Please design the bracket that holds the upper edge of a cabinet's plastic covers. Each of four covers has two, so we need 1,200 a year, and I want a single part number.

The bracket is bonded to the cover's inner face before assembly. The cover then slides in horizontally under a steel plate. Take that plate's underside as the datum. M6 deck screws are driven from above afterwards, and their ends stick out 4 mm below the datum. Measured from the cover's inner face, the screw's centre is 22 mm in at the nose, 33 mm at the tail and 50 mm at the sides.

The screw end should stop the cover from being pulled out; its weight rests elsewhere. Allow for a bond that isn't placed perfectly. Dry indoor use.

One angle serves all covers if its foot carries a hole for each screw distance. The foot is 60 mm long with holes at 22, 33 and 50 mm. The two closest still have 4.4 mm of metal between them.

It is laser-cut from 3 mm mild steel and bent once, which needs no tool of its own, then zinc plated. At 3 mm the foot is thinner than the 4 mm of screw that sticks out, so the screw end passes right through and pins it. The holes are 6.6 mm, which gives an M6 screw 0.3 mm all round for a bond that is slightly off. No thread is needed, as the screw already holds in the plate above.

The other leg is 35 mm high and 20 wide. Below the bend about 29 mm of it lies flat on the cover, some 580 mm² for the adhesive.

The part in FreeCAD (millimetres):

```python
"""Top cleat. The end of a deck screw pins it, in the hole that suits its cover.

Drawn upside down: the foot's face at y = 0 lies under the plate, y runs down the cover, and the cover's inner face is z = 0.
"""

import math

import FreeCAD as App
import Part
from FreeCAD import Vector

CLEAT_W = 20
CLEAT_UP = 35
TOP_CLEAT_T, TOP_CLEAT_IN, TOP_CLEAT_HOLES = 3, 60, {"nose": 22, "tail": 33, "side": 50}
CLEAR = {2: 2.4, 2.5: 2.9, 3: 3.4, 4: 4.5, 5: 5.5, 6: 6.6, 8: 9}


def bent_section(x, up, length, t, r):
    """The section of bent sheet of thickness t, with a bend of inside radius r."""
    R = r + t

    def point(y, z):
        return Vector(x, y, z)

    def bend(radius):
        k = radius * math.sqrt(0.5)
        return Part.Arc(point(R, radius - R), point(R - k, k - R), point(R - radius, -R))

    return Part.Face(Part.Wire([
        Part.LineSegment(point(up, 0), point(R, 0)).toShape(),
        bend(R).toShape(),
        Part.LineSegment(point(0, -R), point(0, -length)).toShape(),
        Part.LineSegment(point(0, -length), point(t, -length)).toShape(),
        Part.LineSegment(point(t, -length), point(t, -R)).toShape(),
        bend(r).toShape().reversed(),
        Part.LineSegment(point(R, -t), point(up, -t)).toShape(),
        Part.LineSegment(point(up, -t), point(up, 0)).toShape(),
    ]))


t = TOP_CLEAT_T
length = TOP_CLEAT_IN
reaches = TOP_CLEAT_HOLES.values()
d = CLEAR[6]

part = bent_section(-CLEAT_W / 2, CLEAT_UP, length, t, t).extrude(Vector(CLEAT_W, 0, 0))
holes = [Part.makeCylinder(d / 2, t + 2, Vector(0, -1, -reach), Vector(0, 1, 0)) for reach in reaches]

result = part.cut(holes)
Part.show(result)
```
